- **Background:** each arm of a clockwork figure is a 1.5 mm steel wire. Its straight middle part rocks in two motor plates, and nothing yet stops it from sliding sideways.
- **Job:** keep the wire in place along its axis, whichever way the arm is tugged, up to 20 N.
- **Plates:** their inner faces are 16.4 mm apart. The wire lies in notches open at the top: their round bottom is 1.6 mm wide, and they flare to 2.7 mm at the plates' top edge, 1.4 mm over the wire's axis.
- **Above:** a flat steel floor, 1.4 mm over the wire's axis.
- **Beside:** a second such wire, parallel, 4.15 mm away.
- **Access:** both ends of the wire are already bent when this part goes on, so nothing can be threaded over them.
- **Motion:** up to 30° to and fro, about three times a second, lightly oiled.
- **Quantity:** 60,000 a year, fitted on the bench.

A turned sleeve is ruled out, since it can't pass the bends. Two clips, one at each plate, would have to be placed exactly. One open channel, laid over the wire and crimped shut, does both ends at once, and its own length sets the play: 16.1 mm between plates 16.4 mm apart leaves 0.3 mm.

Soft galvanised sheet closes without cracking and resists rust. It is blanked and bent to a channel on a multi-slide.

The floor above limits the thickness. Sheet of 0.6 mm gives 2.7 mm outside diameter, or 1.35 mm radius under a floor at 1.4 mm. That still overlaps the notch's 1.6 mm round bottom by 0.55 mm, which is the shoulder that takes the tug. Further up the notch flares, and the overlap runs out 0.75 mm over the axis. About 2.2 mm² bears on the plate, so 20 N presses with only 9 MPa. To the parallel wire's spacer 1.45 mm remain.

The closed seam keeps a 0.15 mm gap, so the crimp bears on the wire before the edges meet. I estimate a grip of about 100 N, to be tested.

The part in CadQuery (millimetres):

```python
"""Spacer. A channel that is crimped shut round the rock shaft. It fills the room between the plates, and so holds the arm both ways.

The wire's axis is Z, with the origin midway between the plates. Up, toward the floor, is +Y, and the seam faces down."""

import cadquery as cq

PLATE_IN = 8.2
END_PLAY = 0.15
THRUST_AT = PLATE_IN - END_PLAY
WIRE_D = 1.5
SPACER_T, SPACER_SEAM = 0.6, 0.15

seam = (
    cq.Workplane("XY")
    .center(0, -WIRE_D / 2)
    .rect(SPACER_SEAM, WIRE_D)
    .extrude(THRUST_AT, both=True)
)

spacer = (
    cq.Workplane("XY")
    .circle(WIRE_D / 2 + SPACER_T)
    .circle(WIRE_D / 2)
    .extrude(THRUST_AT, both=True)
    .cut(seam)
)

result = spacer
```
